A belt-driven slide needs its 1,130 mm long rail, 600 a year, for dusty indoor machines. Measured from the middle of its underside, it holds two 6 mm hardened rods at x ±21, height 35, which must stand out 1.5 mm at the sides for grooved rollers whose rims come to x ±23. A 15 mm belt runs lengthwise with its cords at heights 36.9 and 13.1; the belt clamps, 21 mm wide, travel with the upper run and reach down to height 30. End housings are fixed with M4 screws at x ±14.5, height 36.5, and x ±12.5, height 4.5, and the belt presses them onto the rail's ends with up to 550 N. Customers bolt the rail down, or hang switches on its sides, with M5 nuts for a 5 mm slot.

Everything here runs the full length, so the rail is extruded in 6063-T6, 45 × 40 mm, sawn, milled square at the ends and anodised.

- **Belt:** the top channel is 22.5 mm wide with its floor at height 29, which leaves the clamps 0.75 mm at each side and 1 mm below. The lower run returns through a closed cavity, safe from chips.
- **Rods:** a groove with a wide mouth lets each rod in from the side. Its lips are then rolled to a 5.5 mm mouth, narrower than the rod, so no screws or glue are needed. Two small vees beside each rod are the rolls' marks.
- **Slots:** one below and one in each side, 5.2 mm at the mouth and 11.5 mm inside.
- **Ends:** the four screw ports come with the profile and are tapped M4, 12 mm deep. 550 N on roughly 630 mm² is under 1 MPa.

The model, in build123d:

```python
"""Long rail."""

from build123d import *

SIDES = (-1, 1)
ON_BASE = (Align.CENTER, Align.MIN)
PITCH = {3: 0.5, 4: 0.7, 5: 0.8}
EDGE_R = 0.5
LONG_RAIL = 1130
RAIL_W, RAIL_H, RAIL_WALL = 45, 40, 2
CHANNEL_W = 22.5
CHANNEL_FLOOR = 29
CAVITY_TOP = 29.5
SLOT_MOUTH, SLOT_LIP, SLOT_W, SLOT_DEEP, SLOT_BEVEL = 5.2, 1.8, 11.5, 6.3, 2.5  # slot 5; its M5 nuts, 8 x 4.1, roll in through the mouth
SIDE_SLOT_Z = 12.5
FLANK_LINE_Z, FLANK_LINE_R = 28, 0.6
ROD_D, ROD_X, ROD_Z = 6, 21, 35  # h6 shafting, chromed as sold, three quarters sunk in the flanks
ROD_GROOVE_W, ROD_MOUTH, ROD_GRIP = 6.2, 5.5, 0.02  # the groove is extruded open, and its lips are rolled tight onto the rod
CAULK_OFFSET, CAULK_W, CAULK_DEEP = 3.85, 1.2, 0.9  # the two vees that the rolls leave beside each rod
UPPER_PORT, LOWER_PORT = (14.5, 36.5), (12.5, 4.5)  # M4 screw ports
PORT_SLIT, PORT_TAP = 2.1, 12
PORTS = [(side * x, z) for x, z in (UPPER_PORT, LOWER_PORT) for side in SIDES]


def facing(at, normal):
    return Plane(origin=at, z_dir=normal).location


def rod_groove():
    """About the rod's middle; the flank lies toward +x."""
    with BuildSketch() as groove:
        with Locations((-ROD_D / 2, 0)):
            SlotOverall(2 * ROD_GROOVE_W, ROD_GROOVE_W, align=(Align.MIN, Align.CENTER))
    return groove.sketch


def rod_seat():
    flank = RAIL_W / 2 - ROD_X
    with BuildSketch() as seat:
        Circle((ROD_D - ROD_GRIP) / 2)
        Rectangle(ROD_D, ROD_MOUTH, align=(Align.MIN, Align.CENTER))
        with Locations(*[(flank, s * CAULK_OFFSET) for s in SIDES]):
            Polygon((-CAULK_DEEP, 0), (0, -CAULK_W / 2), (CAULK_DEEP, 0), (0, CAULK_W / 2), align=None)
    return seat.sketch


def rail_section(rolled=True):
    """As rolled onto the rods, or else as extruded, with open grooves."""
    mouth, half, side = SLOT_MOUTH / 2, SLOT_W / 2, RAIL_W / 2
    slot = [(mouth, 0), (mouth, SLOT_LIP), (half, SLOT_LIP), (half, SLOT_DEEP - SLOT_BEVEL), (half - SLOT_BEVEL, SLOT_DEEP)]
    floor, waist, shoulder = SLOT_DEEP + RAIL_WALL, side - SLOT_DEEP - RAIL_WALL, SIDE_SLOT_Z + half + RAIL_WALL
    cavity = [(waist, floor), (waist, shoulder - 3), (waist + 3, shoulder), (side - RAIL_WALL, shoulder), (side - RAIL_WALL, CAVITY_TOP),
              (CHANNEL_W / 2 + RAIL_WALL, CAVITY_TOP), (CHANNEL_W / 2 + RAIL_WALL, CHANNEL_FLOOR - RAIL_WALL)]
    with BuildSketch() as section:
        Rectangle(RAIL_W, RAIL_H, align=ON_BASE)
        with Locations((0, CHANNEL_FLOOR)):
            Rectangle(CHANNEL_W, RAIL_H, align=ON_BASE, mode=Mode.SUBTRACT)
        Polygon(*cavity, *[(-x, z) for x, z in cavity[::-1]], align=None, mode=Mode.SUBTRACT)  # the belt returns here
        with Locations(Pos(0, 0), *[Pos(s * side, SIDE_SLOT_Z) * Rot(0, 0, s * 90) for s in SIDES]):
            Polygon(*slot, *[(-x, z) for x, z in slot[::-1]], align=None, mode=Mode.SUBTRACT)
        fillet(section.vertices(), EDGE_R)
        with Locations(*[Pos(s * ROD_X, ROD_Z) * Rot(0, 0, 90 - 90 * s) for s in SIDES]):
            add(rod_seat() if rolled else rod_groove(), mode=Mode.SUBTRACT)
        with Locations(*[(s * side, FLANK_LINE_Z) for s in SIDES]):
            Circle(FLANK_LINE_R, mode=Mode.SUBTRACT)
        with Locations(*PORTS):
            Circle((4 - PITCH[4]) / 2, mode=Mode.SUBTRACT)
        with Locations((0, UPPER_PORT[1])):  # the upper ports open into the channel, the lower ones into the cavity
            Rectangle(2 * UPPER_PORT[0], PORT_SLIT, mode=Mode.SUBTRACT)
        with Locations(*PORTS[2:]):
            Rectangle(PORT_SLIT, floor, align=ON_BASE, mode=Mode.SUBTRACT)
    return section.sketch


length = LONG_RAIL
rolled = True

with BuildPart() as part:
    extrude(Plane.XZ * rail_section(rolled), amount=length, dir=(0, 1, 0))
    with Locations(*[facing((x, y, z), (0, way, 0)) for x, z in PORTS for y, way in ((0, -1), (length, 1))]):
        Hole(2, PORT_TAP)

result = part.part
```
